This column is the spine of a reception robot: it carries shoulders, arms and head above the base, and the cables climb inside it.

- It is welded into a foot plate and a top plate, each 6.35 mm thick, whose outer faces are 904 mm apart. Both plates are cut to suit the column. Four ribs, 3 mm thick, stand on the foot plate and are welded to the middle of each side of the column, up to 95 mm above that plate.
- It passes through a 90 mm square opening in an electronics tray.
- Nine cables of 2 to 3.5 mm run up inside as a bundle 19 mm across. Five enter from behind and four from the front, about 200 mm above the lower end, through rubber grommets.
- A hard push is 100 N, level, at the upper end and from any side. That end should move less than 3 mm, or the head sways visibly.
- Dry indoor air.
- One per robot, 24 robots a year.

Stiffness decides here, not strength. A 40 x 40 x 2 mm square tube in mild steel has a second moment of about 69,400 mm⁴, so 100 N at the top moves it 100 x 904³ / (3 x 210,000 x 69,400) = 1.7 mm. It weighs about 2.1 kg.

The tube is sawn to 904 mm, so that it runs through both plates and ends flush with their outer faces. Flat sides give the ribs and grommets a plain seat, and the 36 mm inside takes the 19 mm bundle with room to spare.

One 25 mm hole is drilled through the front and back walls, 200 mm above the lower end, so a single operation makes both cable entries. It is the weakest section in a push from the front: 70 N m on about 1,660 mm³ gives 42 MPa, well within S235.

The tube is powder coated after welding.

The part in OpenSCAD (millimetres):

```openscad
// Mast.

$fn = 96;

BEAM_Z = 1052;
BASE_T = 7.94;
BASE_Z = 130;
BASE_TOP = BASE_Z + BASE_T;
MAST = 40;
MAST_WALL = 2;
MAST_R = 4;
MAST_LEAD_Z = 348;
LEAD_D = 25;
FOOT_LIFT = 10;
MAST_Z = BASE_TOP + FOOT_LIFT;
MAST_L = BEAM_Z - MAST_Z;

eps = 0.1;

module panel(w, h, r) {
    offset(r = r)
        square([w - 2 * r, h - 2 * r], center = true);
}

difference() {
    linear_extrude(height = MAST_L)
        panel(MAST, MAST, MAST_R);

    translate([0, 0, -eps])
        linear_extrude(height = MAST_L + 2 * eps)
            panel(MAST - 2 * MAST_WALL, MAST - 2 * MAST_WALL, MAST_R - MAST_WALL);

    translate([0, 0, MAST_LEAD_Z - MAST_Z])
        rotate([90, 0, 0])
            cylinder(d = LEAD_D, h = MAST + 2 * eps, center = true);
}
```
